Design the winding for one tooth of a three-phase drone motor. Twelve are needed per motor, 240,000 a year.
- Target 1,850 rpm/V. Each phase has four coils in series, and the phases are joined in delta. Seven pole pairs drive 18.9 µWb through each tooth; the distribution factor is 0.966.
- The coated stem is 1.7 mm wide and 7.2 mm tall. Wire may lie from 6.5 to 10.1 mm from the motor's axis. The next tooth, with an equal coil, stands 30° away.
- Free height beyond the coated stem: 2.8 mm above, to a spinning cap, and 2.5 mm below, to the frame's screws.
- The line current is 27 A for ten seconds; two thirds of it can flow in one phase. Air blows through the slots.
- It must stay tight under vibration.

1,850 rpm/V is 5.16 mV s/rad. Divided by 4 coils × 7 pole pairs × 18.9 µWb × 0.966, that asks for 10.1 turns, so I wind ten.

The wire is 0.5 mm enamelled copper. At 18 A it carries about 90 A/mm², which only short bursts and moving air allow, so I would not go thinner. Six turns at 0.55 mm pitch fill the stem from 6.9 to 9.65 mm radius. The other four go back on top from the outer end, where the slot is widest, and stay clear of the neighbouring coil.

The end turns are near half-circles. They stand about 1.9 mm beyond the stem, inside both height limits. The wire is wound directly on the tooth under tension, then varnished so that it cannot work loose.

The model, in build123d:

```python
"""Coil."""

from build123d import *

SHEET, SHEETS = 0.2, 35
STACK = SHEET * SHEETS
STEM_W = 1.5
EPOXY = 0.1
WIRE_D, WIRE_PITCH, FIRST_TURN_X = 0.5, 0.55, 6.9
INNER_TURNS, OUTER_TURNS = 6, 4
INNER_LAYER = STEM_W / 2 + EPOXY + WIRE_D / 2
OUTER_LAYER = INNER_LAYER + WIRE_PITCH
CLIMB = 0.3


def coil_legs():
    """The straight runs through the slots, as (start, end), in the order they are wound: out along the stem, then back on top."""
    rows = [FIRST_TURN_X + k * WIRE_PITCH for k in range(INNER_TURNS)]
    places = [(x, side * INNER_LAYER) for x in rows for side in (1, -1)]
    for k in range(1, OUTER_TURNS + 1):
        places += [(rows[-k], OUTER_LAYER), (rows[-k - 1], -OUTER_LAYER)]
    legs = []
    for k, (x, y) in enumerate(places):
        low = -EPOXY - (CLIMB if k in (2 * INNER_TURNS - 1, 2 * INNER_TURNS) else 0)
        ends = Vector(x, y, low), Vector(x, y, STACK + EPOXY)
        legs.append(ends[::-1] if k % 2 else ends)
    return legs


legs = coil_legs()
with BuildPart() as coil:
    with BuildLine() as path:
        for start, end in legs:
            Line(start, end)
        for (start, end), (following, _) in zip(legs, legs[1:]):
            TangentArc(end, following, tangent=end - start)
    with BuildSketch(Plane(legs[0][0])):
        Circle(WIRE_D / 2)
    sweep(path=path.wire())

result = coil.part
```
